- Keeps two ball bearings apart on a 10 mm shaft in a robot's wrist, and gives a grease seal its running surface.
- Datum: the face of the first bearing (6200), z = 0; the second (6800) begins at z = 32.
- Seal: for a 15 mm shaft, standing from z = 2 to 9, FKM lip.
- A hollow gear shaft of 16 mm bore surrounds the part from z = 11.2 onward and turns at up to 3,600 rpm.
- At z = 32 the part may touch only the inner ring, about 12.9 mm across.
- An end screw clamps the row with about 4 kN.
- 800 a year.

The lip needs a hard, smooth track, while the far end has to be slim. One turned sleeve does both. Behind a short lead-in it is 15 mm across as far as z = 10.5, then tapers to 12.5 mm by z = 13.5.

The full diameter ends before the hollow shaft begins. Carried on at 15 mm, it would leave only 0.5 mm beside a part turning at 3,600 rpm; the taper keeps 0.8 mm at its mouth and the slim part 1.75 mm beyond. The slim end also stays on the second bearing's inner ring.

I chose 16MnCr5, case hardened, with the seal track ground. The bore is 10.1 mm, so it slides over the shaft. The thin end carries the clamp: 4,000 N on its 35 mm² face is 115 MPa. The sleeve is pushed through the seal with its z = 0 end first. A 0.2 mm chamfer there would be too small to protect the lip: it would leave an edge 14.6 mm across, where a seal for a 15 mm shaft needs a lead-in that starts at about 13 mm. So the chamfer at this end is 1 mm deep and 2.2 mm long (about 24° to the axis), and rounded to a 1 mm radius where it meets the track. The track has its full diameter from z = 2.4 and the lip runs near z = 4, so it still has full track under it, and the end face left, 53 mm², is larger than the thin end's.

The model, in FreeCAD:

```python
"""Shaft spacer."""

import math
import FreeCAD as App
import Part
from FreeCAD import Vector

SHAFT_BEARING_Y = -38  # ball bearing 6200
SHAFT_D = 10
INNER_BEARING_W = 9
OUTER_BEARING_Y = -79
SPACER_D = 12.5
TRACK_D = 15
TRACK_L = 10.5
TRACK_LEAD = (1, 2.2, 1)  # lead-in for the seal's lip: depth, length, radius where it meets the track


def spacer_profile():
    """Half section in the XZ plane."""
    length = SHAFT_BEARING_Y - INNER_BEARING_W - OUTER_BEARING_Y
    deep, far, r = TRACK_LEAD
    bore_r = SHAFT_D / 2 + 0.05
    c = 0.2  # chamfer at the slim end

    # rounding between the lead-in and the track, tangent to both
    slope = math.atan2(deep, far)
    centre = Vector(TRACK_D / 2 - r, 0, far + r * math.tan(slope / 2))
    enter = centre + Vector(r * math.cos(slope), 0, -r * math.sin(slope))
    middle = centre + Vector(r * math.cos(slope / 2), 0, -r * math.sin(slope / 2))
    leave = centre + Vector(r, 0, 0)

    arc = Part.Arc(enter, middle, leave).toShape()
    lines = Part.makePolygon([
        leave,
        Vector(TRACK_D / 2, 0, TRACK_L),
        Vector(SPACER_D / 2, 0, TRACK_L + 3),
        Vector(SPACER_D / 2, 0, length - c),
        Vector(SPACER_D / 2 - c, 0, length),
        Vector(bore_r, 0, length),
        Vector(bore_r, 0, 0),
        Vector(TRACK_D / 2 - deep, 0, 0),
        enter,
    ])
    return Part.Face(Part.Wire([arc, *lines.Edges]))


spacer = spacer_profile().revolve(Vector(0, 0, 0), Vector(0, 0, 1), 360)

result = spacer
Part.show(result)
```
